- Purpose: keep a lifting carriage from leaving the top of its mast, and hold the switch that ends the lift.
- Datum: the post's rear face (x = 0, rearward), its outer face (y = 0, inboard), and the carriage's stop step at full lift (z = 0).
- Post: its rear flange spans y = 0 to 45.
- Carriage cheek: 20 mm plate centred at y = 58. Below its step the rear edge runs at x = -6, above it at x = -19.
- The carriage enters from above, so the stop must be fitted afterwards. It should meet the step 5 mm beyond full lift.
- Switch: M12 × 1 barrel, 55 mm long, pointing at the cheek's edge. It trips 20 mm before full lift.
- A head plate lies above, at z = 43.
- Worst load: about 9 kN upwards, if the chains are set too short and the ram pulls at full pressure.
- 600 a year, two to a truck.

A fixed stop would block the carriage on its way in. The lug therefore only holds a thread, and an M16 cap screw becomes the stop once the carriage is in place. Its head is 24 mm across and 16 high, so it reaches to x = -16 and overlaps the step by 10 mm. With its thread at z = 17, the head's lower edge stands 5 mm above the step.

The lug is S355 plate 20 mm thick, which gives the M16 thread 1.25 diameters. It measures 54 × 72 mm. For 23 mm of its width it lies on the post's flange, where it is welded, and the rest reaches inboard to the cheek's line.

At the flange's edge 9 kN acts on a lever of only 13 mm, so the bending stress is about 7 MPa. The screw's head takes the load 21 mm in front of the plate's middle, which twists it with 9,000 × 21 / 7,900 = 24 MPa. The thread and the weld set the size.

The switch has its own M12 × 1 thread at z = -20. Both lugs get both threads, so one part serves either post.

The part in FreeCAD (millimetres):

```python
"""Stop lug, as it lies on the switch's post; for the other post it is turned over.

x runs outboard from the truck's middle, y up from the floor and z rearward from the post's rear face.
So the brief's x is z here, its y is 284 - x, and its z is y - 1940.
"""

import FreeCAD as App
import Part
from FreeCAD import Vector

LIFT = 1600
CHEEK_Y = 216
CHEEK_T = 20
CHEEK_STEP = (177, 340)
LUG_T, LUG_Y, LUG_Z, SWITCH_EARLY, STOP_LATE = 20, (208, 262), (1903, 1975), 20, 5  # the top switch trips before full lift, the stop screws stand beyond it

UP_SWITCH_Z, STOP_SCREW_Z = CHEEK_STEP[1] + LIFT - SWITCH_EARLY, CHEEK_STEP[1] + LIFT + STOP_LATE + 12  # an M16 head is 24 across
LUG_HOLES = [(CHEEK_Y + CHEEK_T / 2, z, d) for z, d in ((STOP_SCREW_Z, 16), (UP_SWITCH_Z, 12))]  # tapped right through, drawn at the thread's outer diameter

lug = Part.makeBox(LUG_Y[1] - LUG_Y[0], LUG_Z[1] - LUG_Z[0], LUG_T, Vector(LUG_Y[0], LUG_Z[0], 0))
corners = [e for e in lug.Edges
           if abs(e.CenterOfMass.x - LUG_Y[0]) < 0.01 and abs(e.CenterOfMass.z - LUG_T / 2) < 0.01]
lug = lug.makeFillet(8, corners)

for x, y, d in LUG_HOLES:
    lug = lug.cut(Part.makeCylinder(d / 2, LUG_T + 2, Vector(x, y, -1)))

result = lug
Part.show(result)
```
